Two people carry our 33 kg patrol robot by a hand-hold in each flank. Please design that hand-hold; left and right are the same piece, 300 a year.

Datum: x from the robot's centre plane, y from a post's axis, z from the underside of the deck plate.
- Deck plate: edge at x 138, two M5 threads at x 122, y ±17.
- Post: 16 mm diameter, at x 128, y 0, running up to the plate.
- Outer shell: inner face at x 166 at z −43, leaning in 2 degrees as it rises. Its opening is a round-ended slot, 98 long and 32 high, centred at y 0, z −43.

The shell must carry none of the load. Allow 325 N upward, which is half the weight doubled for a jerk. Warm air from inside should also leave here. Bare hands, dry rooms.

The lift must reach the deck plate and miss the shell, so the piece is a finger pocket hung under a flange. A sloping cup, a web and vents in one piece suit PA12 printed from powder, with no tool to pay for at 300 a year.

The pocket is 96 × 30 mm with 3 mm walls. It rises 20 degrees inward, so the fingers hook behind its edge. Its mouth is cut parallel to the shell, 1 mm clear. The back starts at x 137, just past the post, and a 17 mm hole lets the post through the 6 mm flange.

A 50 mm wide web stands between pocket and flange, so lifting presses it up against the plate. At worst the pull acts at the roof's edge in the mouth, about 26 mm outside the plate's edge, and the screws sit 16 mm inside: 325 × 26/16 = 528 N on two M5. Their 8 mm holes leave room for steel bushes.

Eight slots, 22 × 5 mm, let the air out through the back.

Bare fingers carry the robot over the roof's edge in the mouth, and a plain cut would leave a sharp corner of about 68 degrees there. The mouth's inner edge is therefore rounded to a 1 mm radius; the roof's edge still lies about 0.4 mm below the top of the shell's opening.

The part in FreeCAD (millimetres):

```python
"""Grip. The right one, at its height in the robot: a cup that slopes up from the shell's opening, under a flange.

z counts from the floor here, so the underside of the deck plate lies at z 318.
"""

import math
import FreeCAD as App
import Part
from FreeCAD import Vector

SIDES = (-1, 1)
X, Y, Z = Vector(1, 0, 0), Vector(0, 1, 0), Vector(0, 0, 1)


def tan(degrees):
    return math.tan(math.radians(degrees))


GRIP_Z = 275
GRIP = (96, 30)
GRIP_WALL = 3
GRIP_RISE = 20
GRIP_EDGE = 1  # radius of the mouth's inner edge, over which bare fingers carry the robot
GRIP_BACK, GRIP_GAP, GRIP_FLANGE, GRIP_BOLTS = 137, 1, (114, 145, 50, 6), [(122, -17), (122, 17)]  # it hangs on the deck plate, clear of the shell; flange: from, to, width and thickness
GRIP_VENT, GRIP_VENT_Y = (22, 5), (13, 22, 31, 40)  # warm air leaves through its back wall, under its roof
GRIP_SPACER = (8, 5.3, 14, 2)  # barrel, bore, flange and its thickness
POST_D = 16
POST_X = 128
PLATE_Z = 326
PLATE_T = 8
SHELL_WALL = 3
SHELL_DRAFT = 2
SHELL_HALF = 174
RIM_Z = 173
CREASE = 1.5  # the shell's upper part stands in this much from its lower part


def skirt_in(z):
    return (z - RIM_Z) * tan(SHELL_DRAFT)


def flank(inset):
    """The shell's outer face on the right, or the plane `inset` behind it."""
    return App.Placement(Vector(SHELL_HALF - CREASE - inset, 0, RIM_Z), App.Rotation(Y, -SHELL_DRAFT))


def slot(centre, length, width, along):
    """A slot's face, square to x, with its overall length along `along`."""
    r = width / 2
    reach, side = along * (length / 2 - r), X.cross(along) * r
    a, b = centre - reach - side, centre + reach - side
    c, d = centre + reach + side, centre - reach + side
    return Part.Face(Part.Wire([
        Part.LineSegment(a, b).toShape(),
        Part.Arc(b, centre + along * (length / 2), c).toShape(),
        Part.LineSegment(c, d).toShape(),
        Part.Arc(d, centre - along * (length / 2), a).toShape(),
    ]))


(inner, outer, wide, thick), top = GRIP_FLANGE, PLATE_Z - PLATE_T
mouth = SHELL_HALF - CREASE - SHELL_WALL - GRIP_GAP - skirt_in(GRIP_Z)
roof, inward = GRIP_Z + GRIP[1] / 2, Vector(-1, 0, tan(GRIP_RISE))
start = Vector(mouth, 0, GRIP_Z) - inward * 3

profile = [(inner, top), (inner, top - thick), (GRIP_BACK, top - thick), (GRIP_BACK, roof), (mouth - 6, roof), (mouth - 6, roof + 6), (outer, top), (inner, top)]
grip = Part.Face(Part.makePolygon([Vector(x, -wide / 2, z) for x, z in profile])).extrude(Vector(0, wide, 0))

cup, hollow = [
    slot(start, GRIP[0] + 2 * wall, GRIP[1] + 2 * wall, Y).extrude(inward * (mouth + 3 - back))
    for wall, back in ((GRIP_WALL, GRIP_BACK), (0, GRIP_BACK + GRIP_WALL))
]
grip = grip.fuse(cup).removeSplitter().cut(hollow)

beyond = Part.makeBox(50, 200, 200, Vector(0, -100, 0))
grip = grip.cut(beyond.transformed(flank(SHELL_WALL + GRIP_GAP).toMatrix())).removeSplitter()

rim = max(grip.Faces, key=lambda f: f.CenterOfMass.x)
grip = grip.makeFillet(GRIP_EDGE, min(rim.Wires, key=lambda w: w.Length).Edges)

vent_z = GRIP_Z + (mouth - GRIP_BACK - GRIP_WALL) * tan(GRIP_RISE)
holes = [
    slot(Vector(GRIP_BACK, side * y, vent_z), *GRIP_VENT, Z).extrude(X * GRIP_WALL)
    for side in SIDES for y in GRIP_VENT_Y
]
for d, points in ((POST_D + 1, [(POST_X, 0)]), (GRIP_SPACER[0], GRIP_BOLTS)):
    for x, y in points:
        holes.append(Part.makeCylinder(d / 2, thick, Vector(x, y, top - thick)))
grip = grip.cut(holes)

result = grip
Part.show(result)
```
